Before injecting, a dentist draws back the rubber stopper of a glass cartridge to look for blood. This piece, on the front of the plunger rod, must catch the stopper with one push, pull it, and then drive it forward.

Datum: the rod's front face, z = 0, forward positive.

- Rod: 5.42 mm across, with an M3 x 0.5 thread 6.3 mm deep.
- Sliding sleeve round the rod: 5.5 mm bore, opening at z = 0 into a recess 6.4 mm across. Pulled back, the piece must draw the sleeve along, and its point must stay behind the stripping ledge at z = 7.0.
- Cartridge: 6.9 mm bore; the stopper drags with about 4 N.
- Push on the stopper up to 50 N, pull on the sleeve up to 50 N; no yield at 1.5 times.
- The point gets knocked sideways in loading and cleaning.
- Steam at 136 °C, dry heat at 180 °C.
- 8,000 a year.

A thin point that meets knocks has to be hard, so I choose 420 stainless: turned, threaded, hardened and tempered, then ground at the point and passivated.

The collar is 6.2 mm across. That is wider than the sleeve's 5.5 mm bore, so it pulls the sleeve, and it still enters the recess and the glass. A 0.4 mm front chamfer leads it into the cartridge. Collar and spear are 1.5 + 5.2 = 6.7 mm long, 0.3 mm behind the ledge.

The spear has a 1.0 mm stem and a 1.5 mm barb, 2.2 mm in front of the collar, so rubber can close behind it. Two facets at 13° to the axis make the tip a lancet that cuts its way in.

The stem's root has the longest lever. With a 0.3 mm blend and steel good for about 1,400 MPa, it bears 1,400 x 0.098 / 4.9 = 28 N sideways at the point; the lancet's thin tip may bend sooner. The M3 shank has a 2.2 mm neck so the collar seats flat.

The part in CadQuery (millimetres):

```python
"""Harpoon."""

from math import radians, tan
import cadquery as cq

RELIEF_L = 1  # neck between a thread and its shoulder
SHANK_D, SHANK_L, SHANK_NECK_D = 3, 5, 2.2  # M3, into the rod
COLLAR_D, COLLAR_L, COLLAR_CHAMFER, COLLAR_LEAD = 6.2, 1.5, 0.15, 0.4  # the lead finds the cartridge's bore of 6.9
STEM_R, BARB_R = 0.3, 0.1  # blends at the spear's root and under its barb
SPEAR_L, STEM_D, STEM_L, BARB_D, POINT_D, POINT_L = 5.2, 1, 2.2, 1.5, 0.7, 0.6
FACET_ANGLE = 13  # two ground facets make the spear a lancet


def half(*corners):
    """Half section of a round piece, from corners (diameter, z)."""
    return cq.Workplane("XZ").polyline([(d / 2, z) for d, z in corners]).close()


def rim(piece, d, z):
    """The round edge of a piece that lies at (diameter, z)."""
    return piece.edges("%CIRCLE").filter(lambda e: abs(2 * e.radius() - d) + abs(e.Center().z - z) < 1e-4)


def stud(d, length, neck_d):
    """Corners of a threaded stud that hangs from z = 0, with its chamfer and neck."""
    return (0, -length), (neck_d, -length), (d, (d - neck_d) / 2 - length), (d, -RELIEF_L), (neck_d, -RELIEF_L), (neck_d, 0)


barb, tip = COLLAR_L + STEM_L, COLLAR_L + SPEAR_L
harpoon = half(
    *stud(SHANK_D, SHANK_L, SHANK_NECK_D), (COLLAR_D, 0), (COLLAR_D, COLLAR_L),
    (STEM_D, COLLAR_L), (STEM_D, barb), (BARB_D, barb), (POINT_D, tip - POINT_L), (0, tip),
).revolve(360, (0, 0, 0), (0, 1, 0))
harpoon = rim(harpoon, COLLAR_D, 0).chamfer(COLLAR_CHAMFER)
harpoon = rim(harpoon, COLLAR_D, COLLAR_L).chamfer(COLLAR_LEAD)
harpoon = rim(harpoon, STEM_D, COLLAR_L).fillet(STEM_R)
harpoon = rim(harpoon, STEM_D, barb).fillet(BARB_R)

for side in 1, -1:
    facet = side * SPEAR_L * tan(radians(FACET_ANGLE))
    harpoon = harpoon.cut(
        cq.Workplane("YZ")
        .polyline([(0, tip), (facet, COLLAR_L), (facet, tip)])
        .close()
        .extrude(BARB_D, both=True)
    )

result = harpoon
```
